A laser head's cover glass gets dirty and must be changed in a minute, without touching the lenses. Make the holder that brings it in and out.

Heights count from the nozzle's tip, x and y from the beam. The head has a slot from its front face at x 28 back to x -17. It is 42 mm wide and 11 mm high, centred at height 148, with 5.3 mm corner radii. M3 threads wait in the front face at y ±24.5, height 148. The face is 56 mm wide.

The glass is 25.4 mm across and 5 mm thick. Under it goes a ring seal, 26 mm outside and 2 mm high, which presses on the slot's floor at 142.5. The beam needs 20 mm. Nitrogen at 10 bar pushes up from below. Glass and seal must come out with the holder. 600 a year.

At 10 bar the gas lifts glass and seal with 1 MPa × 531 mm² = 530 N. The holder must pass that to the slot's roof, so it nearly fills the slot: 10.8 mm high, with 0.1 mm above and below. A 3.9 mm ledge round the 20 mm beam hole backs the glass.

Glass and seal share one 26 mm recess, cut from below. The seal grips its wall and keeps the glass from dropping out.

The tongue is 28.8 mm wide. It could be wider, but the slot's corners are round; at this width its square edges run on the flat part. It ends 1 mm short of the slot's back, so that the front flange can seat first.

The two radii where the tongue meets the flange are only 1 mm, so they end at y ±15.4, and the slot's flat part at ±15.7. At 3.2 mm, like the two at the tongue's tip, they would reach ±17.6, strike the slot's round corners and hold the flange 0.1 mm off the face. A 2 mm cutter finishes them.

That flange is 5 mm thick and 56 mm wide, with two 3.4 mm holes for the screws. The piece is milled from 6061-T6.

The model, in CadQuery:

```python
"""Glass drawer."""

import cadquery as cq

DRAWER_SLOT = (42, 11)
DRAWER_AT = 148
DRAWER_HALF = 5.4
BEAM_BORE = 20
GLASS_THICK = 5
SEAL_HIGH = 2
SLOT_FLOOR = DRAWER_AT - DRAWER_SLOT[1] / 2
DRAWER_SCREWS = [(y, DRAWER_AT) for y in (-24.5, 24.5)]

drawer = (
    cq.Workplane("XY", origin=(0, 0, DRAWER_AT - DRAWER_HALF))
    .polyline([(33, 28), (28, 28), (28, 14.4), (-16, 14.4), (-16, -14.4), (28, -14.4), (28, -28), (33, -28)])
    .close()
    .extrude(2 * DRAWER_HALF)
)
drawer = drawer.edges("|Z and <X").fillet(3.2)
drawer = (
    drawer.edges("|Z")
    .edges(cq.selectors.BoxSelector((27, -15, DRAWER_AT - 1), (29, 15, DRAWER_AT + 1)))
    .fillet(1)  # clear of the slot's round corners, so that the flange seats
)

glass_seat = cq.Workplane("XY", origin=(0, 0, SLOT_FLOOR)).circle(26 / 2).extrude(SEAL_HIGH + GLASS_THICK)
beam = cq.Workplane("XY", origin=(0, 0, SLOT_FLOOR)).circle(BEAM_BORE / 2).extrude(DRAWER_SLOT[1])
screws = cq.Workplane("YZ", origin=(28, 0, 0)).pushPoints(DRAWER_SCREWS).circle(3.4 / 2).extrude(5)

result = drawer.cut(glass_seat).cut(beam).cut(screws)
```
